Outboard side plate of a robot's wheel fork; 300 a year. Datum: axle, y up, x to the left seen from outside, and the crown's end face, outboard positive.

- Crown: x = -10 to 50, y = 56 to 76. M5 screws at x = 2 and 38, y = 66; 4 mm dowels at x = -5 and 45, y = 71.5.
- Wheel bearing, bore 60, width 7: outboard face at +2. The 80 mm rim ends there too.
- Motor inside the rim: 56 mm, back at +8. It turns with the wheel's errors, so it must not touch. Four M3 heads on 38 mm, at 72 degrees and quarter steps, pass on 7 N m.
- Its 14 x 8 mm plug enters from outside, 7 mm from the axle at 72 degrees. The lead arrives inside at x = 20, y = 66, plug fitted.
- A cover lies outside: 60 mm wide, narrowing below y = 50 to a 14 mm radius round the axle.

Bearing load: 645 N radial, 334 N outward.

The plate must carry the wheel and hold back the motor's torque without carrying the motor. I mill plate and bearing sleeve from one piece of 6061-T6, so that the sleeve stays square to the crown's face.

The plate is 13 mm thick. Level with the crown's screws, their holes and the lead's window leave 36 mm of width; there the side force gives 334 × 66 mm = 22 N m, about 22 MPa. A recess 3 mm deep and 43 mm in radius clears the rim by 1 mm.

The sleeve is 59.98 mm across, so the bearing slides on, and a 64 mm shoulder touches its inner ring only. The 57 mm bore leaves 0.5 mm round and behind the motor. Four 9 mm pockets hold rubber bushes round the screw heads; each takes 7/0.019/4 = 92 N.

The floor behind the motor is 4.5 mm thick. A round boss adds 3 mm outside, notched 0.3 mm clear of the cover. An 18 x 12 mm window admits the plug; a 16 x 18 mm one passes lead and plug together.

The part in CadQuery (millimetres):

```python
"""Motor cheek right."""

import math
import cadquery as cq

WALL_Z = 135  # from the ground to the lower edge of the robot body's wall
TRAIL = 20
WHEEL_D = 100
AXLE_Z = WHEEL_D / 2
LEAD_IN = 0.5  # chamfer of seats and spigots
ACT_D = 56
ACT_BACK_PCD = 38
ACT_SOCKET_AT = 7
CASTER_PLATE_T = 6
FORK_GAP = 3
CASTER_Z = WALL_Z - CASTER_PLATE_T
FORK_TOP = CASTER_Z - FORK_GAP
FORK_W = 60
CROWN_FROM = -23
FORK_SCREW_AT = (18, 10)
FORK_DOWEL_AT = (25, 4.5)
DOWEL_D = 4
DOWEL_SLIP = 0.03
MOTOR_CHEEK_T, MOTOR_CHEEK_R, MOTOR_CHEEK_KNEE, CHEEK_RELIEF, CHEEK_RELIEF_R = 13, 33, 94, 3, 43
MOTOR_BOSS_R, MOTOR_BOSS_H, MOTOR_BOSS_GAP, MOTOR_BOSS_EDGE = 31, 3, 0.3, 1
MOTOR_POCKET, MOTOR_CLOCK, CASE_PLAY = 5, 18, 0.5  # the actuator hangs on the rim, clear of the cheek
MOTOR_BUSH = (9, 5.5, 3)  # rubber, round the screw heads that take the actuator's torque
PLUG_WINDOW, PLUG_WINDOW_R, LEAD_WINDOW, LEAD_WINDOW_Z = (18, 12), 3.5, (16, 18), 111  # the plug passes both
ARM_R, ARM_KNEE, KNEE_R = 14, 100, 10
MOTOR_CHEEK_FROM = CROWN_FROM - MOTOR_CHEEK_T
ACT_BACK = CROWN_FROM - CHEEK_RELIEF - MOTOR_POCKET
RIM_FROM = -25
HUB_D = 60
HUB_B = 7
HUB_SLIDE = 0.02
HUB_SHOULDER_D = 64
SLEEVE_D, SLEEVE_BORE = HUB_D - HUB_SLIDE, ACT_D + 2 * CASE_PLAY
SLEEVE_FROM = RIM_FROM - MOTOR_CHEEK_FROM  # from the motor cheek's outer face
CLEAR = {2.5: 2.7, 3: 3.4, 4: 4.5, 5: 5.5}


def polar(pcd, count, start=0):
    return [(pcd / 2 * math.cos(a), pcd / 2 * math.sin(a)) for a in (math.radians(start + 360 * i / count) for i in range(count))]


def bore(points, d, top, depth):
    """Flat-bottomed holes, down from the given height."""
    return cq.Workplane("XY", origin=(0, 0, top)).pushPoints(points).circle(d / 2).extrude(-depth)


MOTOR_SCREWS = polar(ACT_BACK_PCD, 4, MOTOR_CLOCK)
FORK_SCREWS, FORK_DOWELS = ([(side * y - TRAIL, FORK_TOP - under - AXLE_Z) for side in (-1, 1)] for y, under in (FORK_SCREW_AT, FORK_DOWEL_AT))


def tangent(point, radius, side):
    """Where a line from the point touches a circle about the origin."""
    angle = math.atan2(point[1], point[0]) + side * math.acos(radius / math.hypot(*point))
    return (radius * math.cos(angle), radius * math.sin(angle))


def cheek_outline(radius, knee_z):
    """Upright under the crown's front edge, then raked back to a round end about the axle."""
    front, rear, top = -FORK_W / 2 - TRAIL, FORK_W / 2 - TRAIL, FORK_TOP - AXLE_Z
    knee = (front, knee_z - AXLE_Z)
    start = tangent((rear, top), radius, -1)
    return (
        cq.Workplane("XY")
        .moveTo(*start)
        .lineTo(rear, top)
        .lineTo(front, top)
        .lineTo(*knee)
        .lineTo(*tangent(knee, radius, 1))
        .threePointArc((0, -radius), start)
        .close()
    )


def motor_boss():
    """The round boss on the motor cheek, notched for the fork cover."""
    notch = cheek_outline(ARM_R, ARM_KNEE).offset2D(MOTOR_BOSS_GAP).extrude(-MOTOR_BOSS_H)
    return (
        cq.Workplane("XY")
        .circle(MOTOR_BOSS_R)
        .extrude(-MOTOR_BOSS_H)
        .faces("<Z")
        .edges()
        .chamfer(MOTOR_BOSS_EDGE)
        .cut(notch)
    )


def window(size):
    return (
        cq.Workplane("XY")
        .box(*size, MOTOR_CHEEK_T, centered=(True, True, False))
        .edges("|Z")
        .fillet(PLUG_WINDOW_R)
    )


def make_motor_cheek_left():
    """Its outer face at z = 0, the wheel toward +z; its sleeve carries the hub bearing."""
    relief, floor, top = MOTOR_CHEEK_T - CHEEK_RELIEF, ACT_BACK - CASE_PLAY - MOTOR_CHEEK_FROM, SLEEVE_FROM + HUB_B
    knee = (-FORK_W / 2 - TRAIL, MOTOR_CHEEK_KNEE - AXLE_Z, MOTOR_CHEEK_T / 2)
    plate = (
        cheek_outline(MOTOR_CHEEK_R, MOTOR_CHEEK_KNEE)
        .extrude(MOTOR_CHEEK_T)
        .edges(cq.selectors.NearestToPointSelector(knee))
        .fillet(KNEE_R)
    )
    sleeve = (
        cq.Workplane("XY", origin=(0, 0, relief))
        .circle(HUB_SHOULDER_D / 2)
        .extrude(SLEEVE_FROM - relief)
        .faces(">Z")
        .workplane()
        .circle(SLEEVE_D / 2)
        .extrude(HUB_B)
        .faces(">Z")
        .edges()
        .chamfer(LEAD_IN)
    )
    plug_window = window(PLUG_WINDOW).translate((0, ACT_SOCKET_AT, 0)).rotate((0, 0, 0), (0, 0, 1), MOTOR_CLOCK)
    lead_window = window(LEAD_WINDOW).translate((-TRAIL, LEAD_WINDOW_Z - AXLE_Z, 0))
    return (
        plate.union(motor_boss())
        .cut(bore([(0, 0)], 2 * CHEEK_RELIEF_R, MOTOR_CHEEK_T, CHEEK_RELIEF))  # clears the rim
        .union(sleeve)
        .cut(bore([(0, 0)], SLEEVE_BORE, top, top - floor))
        .cut(plug_window)
        .cut(lead_window)
        .cut(bore(MOTOR_SCREWS, MOTOR_BUSH[0], floor, MOTOR_BUSH[2]))
        .cut(bore(FORK_SCREWS, CLEAR[5], MOTOR_CHEEK_T, MOTOR_CHEEK_T))
        .cut(bore(FORK_DOWELS, DOWEL_D + DOWEL_SLIP, MOTOR_CHEEK_T, MOTOR_CHEEK_T))
    )


result = make_motor_cheek_left().mirror("YZ")
```
